In a ratchet cutter the drive pawl is pushed back after each squeeze by a coil spring, and as it returns it must be cammed clear of the blade's teeth. One fixed post does both: it backs the spring and it is the cam.

Datum: the post's axis at the frame's top face. The frame is 5.6 mm thick with a ground 6 mm hole. A cover rests on the post 5.8 mm above the frame. The pawl's ramp slides on the post's side, 5 mm from the axis. The blade's toothed rim passes 5.4 mm from the axis on the other side.

The spring is 5.5 mm across, with its axis 2.9 mm up, and pushes square to the post with 22 to 45 N. It must not slip out sideways. Lightly greased. Make 10,000 a year.

The ramp fixes the working radius at 5 mm, and a full 10 mm round still clears the rim by 0.4 mm. A round post needs no alignment for the cam, only for the spring.

The spring sits in a pocket 6 mm wide, milled from one side to the post's axis and open at the top, so that spring and pawl can be laid in from above. Its flat back wall takes the push, and its sides keep the coils from slipping out sideways.

Below the shoulder a 6.02 mm spigot, 5 mm long, presses into the frame with a lead-in cone at its tip. The shoulder sets the height, and the 5.8 mm body carries the cover.

The pawl rubs here at every squeeze, so the post is 42CrMo4 at 48 HRC: headed, milled, hardened, and ground on the spigot.

CAD program (OpenSCAD, mm):

```openscad
// Spring post.

$fn = 96;

GAP = 5.8;
PRESS = 0.02;
CONE = 0.6;
POST_D = 10;
POST_SPIGOT = 6;
SPIGOT_L = 5;
POST_POCKET = 6;
POCKET_Z = 2.5;
TOP_FILLET = 0.4;
BOTTOM_FILLET = 0.2;
eps = 0.01;

module head_profile() {
    hull() {
        square([POST_D / 2 - TOP_FILLET, GAP]);
        translate([POST_D / 2 - TOP_FILLET, GAP - TOP_FILLET])
            circle(r = TOP_FILLET);
        translate([POST_D / 2 - BOTTOM_FILLET, BOTTOM_FILLET])
            circle(r = BOTTOM_FILLET);
    }
}

spigot = (POST_SPIGOT + PRESS) / 2;

module pin_profile() {
    polygon([
        [0, -SPIGOT_L],
        [spigot - CONE / 3, -SPIGOT_L],
        [spigot, CONE - SPIGOT_L],
        [spigot, eps],
        [0, eps]
    ]);
}

module pocket() {
    hull()
        for (z = [POCKET_Z, 2 * GAP - POCKET_Z])
            translate([0, 0, z])
                rotate([0, 90, 0])
                    cylinder(d = POST_POCKET, h = POST_D);
}

difference() {
    rotate_extrude() {
        head_profile();
        pin_profile();
    }
    pocket();
}
```
